- Job: stiffens the 1 mm stainless deck of a small carrier robot from below. Three per robot, 600 a year.
- Measured from the beam's middle, along its length: the deck is held by screws at ±111.5 mm.
- Load: 490 N, at worst all on the middle of one beam.
- Two of the three also hold payload nuts at ±65 mm: closed M6 clinch nuts, 8.75 mm hole, 11 mm body, 12 mm long below the sheet. One design should serve all three places.
- Room: an opening 25 mm wide and 239 mm long in the hull's rim, and 25 mm of depth under the deck.
- Dry, dusty; joined to the deck for good, then painted with it.

The worst case is a heavy case standing on one beam: 490 x 223 / 4 = 27.3 N m. A channel folded from 1 mm stainless 304, 22 mm wide and 18 mm deep, has a section modulus of about 158 mm³. That gives 173 MPa, below the 205 MPa at which 304 yields.

Stainless matches the deck, so the web can be spot welded flat against it. Laser cutting and two folds need no tooling.

Bending falls toward the ends, so beyond ±65 mm the flanges taper from 18 to 8 mm. The beam is 236 mm long, which leaves 1.5 mm at each end and each side of the rim's opening.

Both 8.75 mm nut holes are cut in every beam. In the middle one they stay empty, and there is only one piece to stock.

The model, in OpenSCAD:

```openscad
// Deck beam.

$fn = 96;
eps = 0.01;

SHEET = 1;
BEND_R = 1;
PAYLOAD_HOLES = [[22.5, 130, 130, 7], [73.5, 59, 92, 4]];  // middle, pitch along, pitch across, diameter
BEAM_W = 22;
BEAM_DEEP = 18;
BEAM_END = 8;
BEAM_Y = 118;
BEAM_NUT_Y = PAYLOAD_HOLES[0][2] / 2;
BLIND_NUT = [8.75, 11, 4, 12, 9];  // closed M6 clinch nut for the payload: hole, body, its height, length, thread

// From the outside corner of a bend to where its radius starts.
setback = BEND_R + SHEET;

// The area under a skin that bends at radius r, down to the given depth.
module under_skin(r, deep) {
    x = BEAM_W / 2 - setback;
    hull() {
        for (s = [-1, 1])
            translate([s * x, -setback]) circle(r);
        translate([-x - r, -deep]) square([2 * (x + r), deep - setback]);
    }
}

// The bent sheet's section: web on top, a flange down each side.
module channel_section() {
    difference() {
        under_skin(BEND_R + SHEET, BEAM_DEEP + eps);
        under_skin(BEND_R, BEAM_DEEP + 2 * eps);
    }
}

// The beam seen from the side: deep between the nuts, tapering to the ends.
module side_outline() {
    polygon([
        [-BEAM_Y, eps],
        [-BEAM_Y, -BEAM_END],
        [-BEAM_NUT_Y, -BEAM_DEEP],
        [BEAM_NUT_Y, -BEAM_DEEP],
        [BEAM_Y, -BEAM_END],
        [BEAM_Y, eps]
    ]);
}

module deck_beam() {
    difference() {
        intersection() {
            rotate([90, 0, 0])
                linear_extrude(2 * (BEAM_Y + eps), center = true)
                    channel_section();
            rotate([90, 0, 90])
                linear_extrude(BEAM_W + 2 * eps, center = true)
                    side_outline();
        }
        for (s = [-1, 1])
            translate([0, s * BEAM_NUT_Y, -SHEET - eps])
                cylinder(d = BLIND_NUT[0], h = SHEET + 2 * eps);
    }
}

deck_beam();
```
